Needed: the last gear of a robot vacuum's wheel drive, which also has to carry the wheel. 100,000 a year, two to a cleaner.

All positions are along the axle, z outward. A nylon pinion drives it: 12 teeth, module 0.6, 20°, shift +0.3, centre distance 19.8, 4.5:1, backlash 0.14, from z -0.5 to 4. Two bronze bushes are fixed in the gearbox: bore 6, z -4.2 to -0.2, and bore 8, z 4.4 to 12.4. There is free room to z -8 inside, and 17.4 of radius round the gear. The wheel's hub has a socket from z 13.1 to its floor at z 21, 7.8 across with two flats 6.1 apart at its mouth, both 0.15 less at its floor, and a 2.9 mm tapping screw comes through that floor, 7.5 long beyond it. A groove in the floor, 7.2 x 2.4 and 0.6 deep, runs along the flats.

Torque is 0.3 N m, 0.6 at a stall, at 82 rpm. The tyre's middle is at z 17.25; count on 27 N there when the cleaner is set down on one wheel. Greased, closed box.

A gear pressed on a steel shaft would need a joint good for 0.6 N m. Moulding gear and shaft together in acetal avoids it, and acetal runs well both in bronze and against the nylon pinion.

A ratio of 4.5 gives 54 teeth, shifted -0.3. The gear is 4 mm wide and sits between the bushes, which also locate it endways. Its inner journal is 5.8 to 5.9 mm thick and its outer one 7.7 to 7.9 mm; the taper is mould draft.

The 27 N acts 8.9 mm beyond the middle of the outer bush: 240 N mm, about 5 MPa in the shaft. Two flats, 6 mm apart, turn the hub over 8 mm of length.

Solid, the shaft would sink and warp as it cools. So it is cored from both ends: 3 mm from the inside and a screw pilot of 2.3 mm from the outside. The gear has a 1.6 mm web for the same reason. The gate is on the shaft's outer end, where nothing runs. It lies over the groove in the socket's floor, and is cut to stand at most 0.6 mm proud, so the hub still seats.

The part in CadQuery (millimetres):

```python
"""Final gear."""

import math
import cadquery as cq

THIN = 1.6
LEAST_DRAFT = 0.55
PILOT_LARGE = 2.3
MODULE, SHIFT, BACKLASH = 0.6, 0.3, 0.14
FINAL_T = 54
LEVEL = 4


def polar(r, angle, centre=(0, 0)):
    return centre[0] + r * math.cos(math.radians(angle)), centre[1] + r * math.sin(math.radians(angle))


def turned(profile):
    """A profile of (radius, z) points, revolved about an upright axis."""
    return cq.Workplane("XZ").polyline(profile).close().revolve(360, (0, 0), (0, 1))


def teeth(count, module=MODULE, shift=0):
    """Spur gear outline with a tooth on +x; each flank is an arc on its involute."""
    pitch_r = module * count / 2
    base_r, root_r, tip_r = pitch_r * math.cos(math.radians(20)), pitch_r - (1.25 - shift) * module, pitch_r + (0.95 + shift) * module
    involute = lambda r: math.tan(a := math.acos(min(base_r / r, 1))) - a
    thickness = module * (math.pi / 2 + 2 * shift * math.tan(math.radians(20))) - BACKLASH / 2
    half = lambda r: math.degrees(thickness / (2 * pitch_r) + involute(pitch_r) - involute(r))
    mid_r = (root_r + tip_r) / 2
    outline = cq.Workplane("XY").moveTo(*polar(root_r, -half(root_r)))
    for k in range(count):
        flank = lambda r, side: polar(r, 360 * k / count + side * half(r))
        if k:
            outline = outline.lineTo(*flank(root_r, -1))
        outline = (
            outline.threePointArc(flank(mid_r, -1), flank(tip_r, -1))
            .lineTo(*flank(tip_r, 1))
            .threePointArc(flank(mid_r, 1), flank(root_r, 1))
        )
    return outline.close()


def flats(d, across, z):
    """A round shaft with two flats."""
    r, y = d / 2, across / 2
    x = math.sqrt(r**2 - y**2)
    return (
        cq.Workplane("XY", origin=(0, 0, z))
        .moveTo(-x, -y)
        .lineTo(x, -y)
        .threePointArc((r, 0), (x, y))
        .lineTo(-x, y)
        .threePointArc((-r, 0), (-x, -y))
        .close()
    )


def wheel_blank(outline, rim_r, hub_r, width):
    """A toothed rim on a web, cored from z = 0."""
    core = turned([(hub_r, 0), (rim_r, 0), (rim_r - 0.1, width - THIN), (hub_r + 0.1, width - THIN)])
    return outline.extrude(width).cut(core)


def make_final_gear():
    """With the wheel's shaft: a journal for each of the two bushes, and two flats for the hub."""
    slope = math.tan(math.radians(LEAST_DRAFT))
    journals = turned([
        (0, -5),
        (5.8 / 2, -5),
        (5.8 / 2 + 5 * slope, 0),
        (5.8 / 2 + 5 * slope, LEVEL),
        (7.74 / 2 + (13 - LEVEL) * slope, LEVEL),
        (7.74 / 2, 13),
        (0, 13),
    ])
    # Cored from both ends; the hole for the tapping screw is PILOT_LARGE across 2 mm in.
    bore = turned([
        (0, -5),
        (3 / 2 + 15 * slope, -5),
        (3 / 2, 10),
        (PILOT_LARGE / 2 - 9 * slope, 10),
        (PILOT_LARGE / 2 + 2 * slope, 21),
        (0, 21),
    ])
    return (
        wheel_blank(teeth(FINAL_T, MODULE, -SHIFT), 13.6, 4, LEVEL)
        .union(journals)
        .union(flats(7.7, 6, 13).extrude(8, taper=LEAST_DRAFT))
        .cut(bore)
    )


result = make_final_gear()
```
